The batteries and the seat of a small electric aircraft are held by M8 screws to round frame tubes, 25 mm across with 2 mm walls. Each screw enters square to the tube through its crown, reaches at least 16 mm in, and must be tightened fully without flattening the tube. This piece gives the screw its hold. Its top has to be level with the crown, so that floors and feet lie flat there. At the seat, a 16 g stop pulls on each screw with about 3.1 kN. The screws are undone for service, and 600 pieces are used a year.

A longer screw through both walls, with a nut below, would squeeze the tube flat. I pass a solid 6061 bar right through both walls instead and weld it in, so the clamping force goes into the bar. It is sawn 25 mm long, which brings its ends level with the tube's crown on both sides.

At 16 mm diameter, 4 mm of metal remains round the M8 thread. The curved tube also falls away by about 3 mm at the bar's two flanks, which makes a natural groove for the weld below the seating face. Along the crown the bar's edge is flush with the tube and has no groove, so the bead is filed level there before anything is seated on it. The thread runs right through and is tapped after welding, because heat would distort it. With 16 mm engaged, about half the thread's cylinder resists stripping: π × 8 × 16 / 2 = 200 mm², so 3.1 kN gives 16 MPa. Tightening loads the thread more: at 16 N m a stainless M8 screw pulls with about 16 / (0.2 × 0.008) = 10 kN, which gives 50 MPa. Beside a weld, 6061 yields at about 110 MPa, or 64 MPa in shear, so the thread holds, but 16 N m is the limit. The stop can't part a joint clamped with 10 kN, and adds little to the screw's pull.

The model, in FreeCAD:

```python
"""Boss. Welded through a tube, so that a bolt can't crush it."""

import FreeCAD as App
import Part
from FreeCAD import Vector

TUBE_D = 25
BOSS_D = 16
Z = Vector(0, 0, 1)


def stud(point, way, d, length):
    return Part.makeCylinder(d / 2, length, point, way)


boss = stud(Vector(0, 0, 0), -Z, BOSS_D, TUBE_D)
bore = stud(Vector(0, 0, 0), -Z, 8, TUBE_D)

result = boss.cut(bore)
Part.show(result)
```
